A tracked mower carries each track on a steel beam outside its side wall. This piece joins beam and wall near the front.

Distances run outward from the wall's outer face, heights from the ground.
- The beam's inner flank is 40 mm out. Its top is at 148 mm and 126 mm wide, with its edges rounded to 10 mm.
- A track adjuster sits against that flank from 20 to 40 mm out, with its top at 123 mm.
- The track returns overhead. With the track slack, its inside face comes down to 211 mm from 23 mm outward, and its guide teeth to 183 mm from 73 mm outward.
- In a bump the track's middle, 103 mm out, pushes up with 4 kN. Assume that one piece takes it all.
- Wet grass and mud.
- 2,400 a year.

The load wants a deep plate at the wall, and the track wants a low one further out. A flat 6 mm plate of S355, laser-cut, can follow both. It stands 97 mm high on the wall, from 128 to 225 mm, then falls in a hollow curve under the track.

Its foot runs along the beam's top to 104 mm out, so the weld reaches the line of the load. A short edge also meets the beam's flank, up to 138 mm; above that the beam's rounded edge leaves a gap of up to 4 mm in the plate's corner. The lower edge stays 5 mm above the adjuster.

At the beam's inner edge the plate is 57 mm high: 4 kN x 63 mm / (6 x 57² / 6) = 78 MPa, 22% of the yield stress. The weakest place is further out, over the beam. At 63 mm out only 24.5 mm of plate stands on the beam's top: 4 kN x 40 mm / (6 x 24.5² / 6) = 267 MPa. Without help from the beam's top, that is 13% above the 235 MPa at which S235 yields. So the plate is S355, which is loaded there to 75% of its yield stress. Being flat, it needs no bending and fits either side of the machine.

CAD program (FreeCAD, mm):

```python
"""Short gusset."""

import FreeCAD as App
import Part
from FreeCAD import Vector

TRACK_Y = 485
BEAM_HALF = 63
BEAM_TOP = 148
TENSION_Z = 108
LUG_SIZE = (35, 20, 30)
GUSSET_T = 6  # S355: S235 would yield over the beam
WALL_Y = 382


def outline(*corners):
    """A plate through corners (x, y), centred on the XY plane; a third number rounds that corner."""
    points = [Vector(c[0], c[1], -GUSSET_T / 2) for c in corners]
    plate = Part.Face(Part.makePolygon(points + points[:1])).extrude(Vector(0, 0, GUSSET_T))
    for x, y, *r in corners:
        if r:
            edges = [e for e in plate.Edges if e.CenterOfMass.distanceToPoint(Vector(x, y, 0)) < 0.01]
            plate = plate.makeFillet(r[0], edges)
    return plate


low = TENSION_Z + LUG_SIZE[2] / 2 + 5
curve = [(104, 160, 8), (45, 178, 30), (12, 225)]

gap, foot = TRACK_Y - BEAM_HALF - WALL_Y, curve[0][0]
gusset = outline((0, low), (gap, low), (gap, BEAM_TOP), (foot, BEAM_TOP), *curve, (0, curve[-1][1]))

result = gusset
Part.show(result)
```
